- Upper side member of a furnace's cabinet frame, running front to rear along the top.
- The frame is 860 wide and 750 deep outside. Uprights 35 square stand under both ends of the rail, flush with the frame's outside.
- At each end it meets a cross rail of 35 square tube at the corner. The front one is fixed for good. The rear one is lifted straight up and off whenever the vessel is craned in or out.
- Each upright's top is shared between the side rail and the cross rail.
- A lid 776 wide passes down between the two side rails, so at most 42 is free for each.
- It holds the upper edge of a side cover with its heat shield, about 11 kg together.
- The corners are in plain view.
- 120 a year, two for each frame.

The rear cross rail has to lift away while this one stays, and neither may show an open end. I saw both ends to 45°, with the cut faces upright. The loose rail then drops in from above and closes the corner, and the welded front corner looks the same.

The tube is 35 x 35 x 2 in S235, 750 long outside and 680 inside. Its width of 35 matches the uprights below and leaves 790 between the two rails, so the 776 lid passes with 7 a side. Strength is no issue: 108 N in the middle of 680 gives 18 N m, and on a section of about 2600 mm³ that is 7 MPa.

Each mitred end covers half of an upright's top and is welded there, so the side rail stands firm without the rear one. It has no holes and is the same at both ends, so one piece serves left and right.

CAD program (build123d, mm):

```python
"""Top side rail."""

from build123d import *

DEPTH = 750
TUBE, TUBE_R = 35, 3
TUBE_WALL = 2
SIDES = (-1, 1)
length = DEPTH
mitred = True

with BuildPart() as member:
    with BuildSketch(Plane.YZ):
        RectangleRounded(TUBE, TUBE, TUBE_R)
        RectangleRounded(TUBE - 2 * TUBE_WALL, TUBE - 2 * TUBE_WALL, TUBE_R - TUBE_WALL, mode=Mode.SUBTRACT)
    extrude(amount=length / 2, both=True)
    if mitred:
        for side in SIDES:
            split(bisect_by=Plane((side * (length - TUBE) / 2, 0, 0), z_dir=(-side, -1, 0)))

result = member.part
```
